- Front housing of a paper cutter's head; carries the paper clamp's parts.
- Datum: bed's middle, bed level, head's front face (x right, y back, z up).
- Base: 520 mm wide; 5.5 mm holes at y −13, x −245, −184, 180, 215, 245.
- Paper opening: x −148 to 168, 46 mm high.
- Frame plate: front at y 25, top at z 118. Posts (x, z): M6 at (−134, 107), (84, 107), (−3, 60); M5 at (−198, 98), (−225, 73).
- Clamp guides: M4 at x −165.5 and 185.5, z 12 and 63.
- Clamp screw: 16 mm collar through right end, y 13, z 111; its bush's 18 mm flange goes in the same way. Pulls left with 2.9 kN on a 6 mm bearing plate, x 244.5 to 250.5, welded inside to face and top.
- Lock shaft: 10 mm, at (234, 19).
- End plates: M5 at y 15; z 14 and 44 left, 14 and 76 right.
- Rear cover: M4 through top, y 27.5, x −97, 18, 133.
- Lever: swings behind y 41, out through top and left end.
- 3,000 yearly; indoors.

A box open at the back, with a wide gap in its lower edge, suits drawn sheet: 2 mm DC01, laser-blanked, drawn and painted white. Drawing makes face, top and ends in one piece, 129 mm high and 44 mm deep, with rounded edges.

The opening weakens the face, so a bead 24 mm wide and 2 mm high runs round it. A 6 mm lip turned forward along the opening's top stiffens that edge and keeps it blunt. Two foot flanges, 24 mm deep, also turn forward and take the five bed screws where a driver can reach them.

The top is cut away at the left, and the left end stops at y 40.6, so the lever swings free. Clinch-nut holes in the ends take the end plates' screws, because 2 mm of sheet holds too little thread. The face also has an arc slot and three small holes near the lever's pivot.

The model, in FreeCAD:

```python
"""Head shell, lying face up on the brief's origin: x is the brief's x, y its z (height), z its -y (forward)."""

from math import cos, radians, sin, tan

import FreeCAD as App
import Part
from FreeCAD import Vector

WIDTH = 520
HALF = WIDTH / 2
SHEET = 2
EDGE_R = 6
HEAD_H, HEAD_DEPTH, HEAD_R, NOTCH_X, NOTCH_DEPTH = 129, 44, 8, -140, 23
THROAT_L, THROAT_R, THROAT_H, LIP, RELIEF = -148, 168, 46, 6, 3
MIDDLE = (THROAT_L + THROAT_R) / 2
FLANGE, FLANGE_END, FLANGE_GAP = 24, 251, 24
FLANGE_Y, FLANGE_XS = -13, (-245, -184, 180, 215, 245)
BEAD_L, BEAD_R, BEAD_TOP, BEAD_END, BEAD_BEND, BEAD_W, BEAD_H, BEAD_SLOPE = -200, 208, 85, 50, 24, 24, 2, 25
TOP_Y, TOP_XS = 27.5, (-97, 18, 133)
ARC_R, ARC_W, ARC_FROM, ARC_SPAN = 20, 8, 74, 102
SPARE_HOLES = [(-219, 116, 6.5), (-197, 120, 4.5), (-246, 98, 3.5)]
SLIDE_POSTS, MIDDLE_POST, CORNER_POST = [(-134, 107), (84, 107)], (-3, 60), (-198, 98)
GUIDE_OFF, GUIDE_ZS = 175.5, (12, 63)
GUIDE_SCREWS = [(MIDDLE + side * GUIDE_OFF, z) for side in (-1, 1) for z in GUIDE_ZS]
END_H = {-1: 56, 1: 88}
END_Y = 15
END_SCREWS = {side: [(END_Y, 14), (END_Y, h - 12)] for side, h in END_H.items()}
PIVOT = (-225, 73)
ROOT_Y = 46.5
ROOT_T = 10
PLAY = 0.3
SCREW_Y = 13
SCREW_Z = 111
BUSH_FLANGE = (18, 1.5)
LOCK = (234, 19)
SHAFT_D = 10
HOOD_Z = 122
SLIT_YS = (ROOT_Y - ROOT_T / 2 - 0.9, ROOT_Y + ROOT_T / 2 + 0.9)
CLEAR = {4: 4.5, 5: 5.5, 6: 6.6, 10: 11}
CLINCH = {4: (5.4, 7.9, 2), 5: (6.4, 8.7, 2)}
CLINCH_D = CLINCH[5][0]

X, Y, Z = Vector(1, 0, 0), Vector(0, 1, 0), Vector(0, 0, 1)


def box(x0, x1, y0, y1, z0, z1):
    return Part.makeBox(x1 - x0, y1 - y0, z1 - z0, Vector(x0, y0, z0))


def face(curves):
    return Part.Face(Part.Wire([c.toShape() for c in curves]))


def lip(x0, x1, y, reach):
    """A lip of the sheet, bent up out of the face at an inner radius SHEET."""
    def at(r, angle):
        return Vector(x0, y + 2 * SHEET + r * cos(radians(angle)), SHEET + r * sin(radians(angle)))

    p = [
        Vector(x0, y + 3 * SHEET, -SHEET),
        Vector(x0, y + 2 * SHEET, -SHEET),
        Vector(x0, y, SHEET),
        Vector(x0, y, reach),
        Vector(x0, y + SHEET, reach),
        Vector(x0, y + SHEET, SHEET),
        Vector(x0, y + 2 * SHEET, 0),
        Vector(x0, y + 3 * SHEET, 0),
    ]
    section = face([
        Part.LineSegment(p[0], p[1]),
        Part.Arc(p[1], at(2 * SHEET, 225), p[2]),
        Part.LineSegment(p[2], p[3]),
        Part.LineSegment(p[3], p[4]),
        Part.LineSegment(p[4], p[5]),
        Part.Arc(p[5], at(SHEET, 225), p[6]),
        Part.LineSegment(p[6], p[7]),
        Part.LineSegment(p[7], p[0]),
    ])
    return section.extrude(X * (x1 - x0))


def bead_section(origin, across, inset, half=False):
    """The bead's section, with sloping sides and rounded shoulders, or the half of it."""
    def at(u, v):
        return origin + across * u + Z * v

    slope = radians(BEAD_SLOPE)
    base, top = -inset, BEAD_H - inset
    w = BEAD_W / 2 - inset * tan(slope / 2)
    corner = w - BEAD_H / tan(slope)
    r = 3 * SHEET - inset
    t = r * tan(slope / 2)
    low_x, low_z = corner + t * cos(slope), top - t * sin(slope)
    mid_x, mid_z = corner - t + r * sin(slope / 2), top - r + r * cos(slope / 2)
    start = 0 if half else -w
    section = [
        Part.LineSegment(at(start, base), at(w, base)),
        Part.LineSegment(at(w, base), at(low_x, low_z)),
        Part.Arc(at(low_x, low_z), at(mid_x, mid_z), at(corner - t, top)),
    ]
    if half:
        section += [
            Part.LineSegment(at(corner - t, top), at(0, top)),
            Part.LineSegment(at(0, top), at(0, base)),
        ]
    else:
        section += [
            Part.LineSegment(at(corner - t, top), at(t - corner, top)),
            Part.Arc(at(t - corner, top), at(-mid_x, mid_z), at(-low_x, low_z)),
            Part.LineSegment(at(-low_x, low_z), at(-w, base)),
        ]
    return face(section)


def bead(inset):
    """The stiffening bead round the throat, as the outer or the inner face of the sheet has it."""
    bend_y = BEAD_TOP - BEAD_BEND
    form = bead_section(Vector(BEAD_L + BEAD_BEND, BEAD_TOP, 0), Y, inset).extrude(
        X * (BEAD_R - BEAD_L - 2 * BEAD_BEND)
    )
    for side, x in ((-1, BEAD_L), (1, BEAD_R)):
        axis = Vector(x - side * BEAD_BEND, bend_y, 0)
        foot = Vector(x, BEAD_END, 0)
        bend = bead_section(Vector(x, bend_y, 0), X, inset).revolve(axis, Z * side, 90)
        leg = bead_section(foot, X, inset).extrude(Y * (bend_y - BEAD_END))
        end = bead_section(foot, X, inset, half=True).revolve(foot, Z * -1, 180)
        form = form.fuse(bend).fuse(leg).fuse(end)
    return form


def pan(inset):
    """The head shell's outer form, face up, or with an inset its hollow."""
    form = box(inset - HALF, HALF - inset, 0, HEAD_H - inset, -HEAD_DEPTH, -inset)
    corners = [e for e in form.Edges if e.BoundBox.ZLength > 1 and e.BoundBox.YMin > 1]
    form = form.makeFillet(HEAD_R - inset, corners)
    rim = [e for e in form.Edges if e.BoundBox.ZMin > -inset - 1 and e.BoundBox.YMax > 1]
    form = form.makeFillet(EDGE_R - inset, rim)
    return form.fuse(bead(inset)).removeSplitter()


SHELL_LIPS = [(-FLANGE_END, THROAT_L - FLANGE_GAP, 0, FLANGE), (THROAT_R, FLANGE_END, 0, FLANGE),
              (THROAT_L + RELIEF, THROAT_R - RELIEF, THROAT_H, LIP)]  # from, to, height, reach
SHELL_HOLES = [*SPARE_HOLES, *[(*p, CLEAR[6]) for p in (*SLIDE_POSTS, MIDDLE_POST)], (*CORNER_POST, CLEAR[5]),
               (*PIVOT, CLEAR[5]), (*LOCK, SHAFT_D + PLAY), *[(*p, CLEAR[4]) for p in GUIDE_SCREWS]]


def shell_opening():
    """What the face lacks along its lower edge: the throat and the reliefs beside the three lips."""
    t = 2 * SHEET
    reliefs = [
        Part.makeCylinder(RELIEF / 2, 2 * t, Vector(x, THROAT_H + t, -t))
        for x in (THROAT_L + RELIEF / 2, THROAT_R - RELIEF / 2)
    ]
    return (
        box(-FLANGE_END - RELIEF, FLANGE_END + RELIEF, -1, t, -t, t)
        .fuse(box(THROAT_L, THROAT_R, 0, THROAT_H + t, -t, t))
        .multiFuse(reliefs)
        .removeSplitter()
    )


def arc_slot():
    """The curved slot round the pivot."""
    def at(r, angle):
        return Vector(PIVOT[0] + r * cos(radians(angle)), PIVOT[1] + r * sin(radians(angle)), -2 * SHEET)

    def along(angle):
        return Vector(-sin(radians(angle)), cos(radians(angle)), 0) * (ARC_W / 2)

    inner, outer = ARC_R - ARC_W / 2, ARC_R + ARC_W / 2
    middle, end = ARC_FROM + ARC_SPAN / 2, ARC_FROM + ARC_SPAN
    return face([
        Part.Arc(at(outer, ARC_FROM), at(outer, middle), at(outer, end)),
        Part.Arc(at(outer, end), at(ARC_R, end) + along(end), at(inner, end)),
        Part.Arc(at(inner, end), at(inner, middle), at(inner, ARC_FROM)),
        Part.Arc(at(inner, ARC_FROM), at(ARC_R, ARC_FROM) - along(ARC_FROM), at(outer, ARC_FROM)),
    ]).extrude(Z * (4 * SHEET))


shell = pan(0).cut(pan(SHEET)).cut(shell_opening()).cut(arc_slot())

for x, y, d in SHELL_HOLES:
    shell = shell.cut(Part.makeCylinder(d / 2, 4 * SHEET, Vector(x, y, -2 * SHEET)))

for x0, x1, y, reach in SHELL_LIPS:
    shell = shell.fuse(lip(x0, x1, y, reach))
shell = shell.removeSplitter()

# the notch for the lever
shell = shell.cut(box(-HALF, NOTCH_X, HOOD_Z - SHEET, HEAD_H + 1, -HEAD_DEPTH, -NOTCH_DEPTH))

# the left wall ends at the lever's slit; the holes in foot flanges and top
shell = shell.cut(box(-HALF, NOTCH_X, 0, HEAD_H, -HEAD_DEPTH, -SLIT_YS[0]))
for x in FLANGE_XS:
    shell = shell.cut(Part.makeCylinder(CLEAR[5] / 2, HEAD_H, Vector(x, 0, -FLANGE_Y), Y))
for x in TOP_XS:
    shell = shell.cut(Part.makeCylinder(CLEAR[4] / 2, HEAD_H, Vector(x, 0, -TOP_Y), Y))

for side, screws in END_SCREWS.items():
    end_holes = [(y, z, CLINCH_D) for y, z in screws]
    if side > 0:
        end_holes.append((SCREW_Y, SCREW_Z, BUSH_FLANGE[0] + 0.5))
    for y, z, d in end_holes:
        shell = shell.cut(Part.makeCylinder(d / 2, 2 * SHEET, Vector(side * HALF, z, -y), X * -side))

result = shell.removeSplitter()
Part.show(result)
```
